A spring-applied holding brake needs a fixed plate for its friction disc to press on. The datum is the plate's friction face and its axis.

- The disc, 46 mm across, presses with 206 N and passes on up to 1.5 N m.
- Three spacers of 5.5 mm diameter stand on the friction face at 26.25 mm radius, 120° apart. An M3 screw through the plate and each spacer ties it to the brake's body.
- On the other face lies a flat plastic guard that covers the whole plate. A 34.8 mm ring on it, 1.5 high, centres in the plate, and three M3 screws hold it at the same radius, midway between the spacers.
- A hub of 26.6 mm turns through the middle.
- Wires pass outside 63 mm diameter.
- Flatness matters, since the air gap is only 0.2 mm. 5,000 a year.

This is a flat ring with holes, so it is pierced and blanked from S235 sheet. Blanking leaves it slightly dished, which a 0.2 mm air gap does not allow, and both faces are ground to 2.8 mm.

The bore is 35 mm. It centres the guard's ring with 0.1 mm all round and lets the hub through. The disc then rubs between 35 and 46 mm, well out from the axis. The outside is 62 mm, which leaves 1.35 mm of steel beyond the screws' countersinks and stays clear of the wires.

The three screws to the body are countersunk, because the guard lies flat on that face. The sinks are 6.8 mm wide and 1.7 deep, and 1.1 mm of steel remains under them. The three holes between are tapped M3 right through. Five turns of thread are plenty for a plastic guard. At 1.5 N m each tie screw takes only 19 N sideways.

The model, in CadQuery:

```python
"""End plate. Its z points away from the friction face."""

import math
import cadquery as cq

BRAKE_R = 26.25
BRAKE_ANGLES = (30, 150, 270)
PLATE_T, PLATE_D, PLATE_BORE = 2.8, 62, 35
M3_HOLE, M3_SINK = 3.4, 6.8
GUARD_ANGLES = (90, 210, 330)


def polar(radius, angle):
    return radius * math.cos(math.radians(angle)), radius * math.sin(math.radians(angle))


BRAKE_SCREWS = [polar(BRAKE_R, angle) for angle in BRAKE_ANGLES]
GUARD_SCREWS = [polar(BRAKE_R, angle) for angle in GUARD_ANGLES]

plate = (
    cq.Workplane("XY")
    .circle(PLATE_D / 2)
    .circle(PLATE_BORE / 2)
    .extrude(PLATE_T)
    .faces(">Z")
    .workplane(origin=(0, 0, PLATE_T))
    .pushPoints(BRAKE_SCREWS)
    .cskHole(M3_HOLE, M3_SINK, 90)
    .faces(">Z")
    .workplane(origin=(0, 0, PLATE_T))
    .pushPoints(GUARD_SCREWS)
    .hole(3)
)

result = plate
```
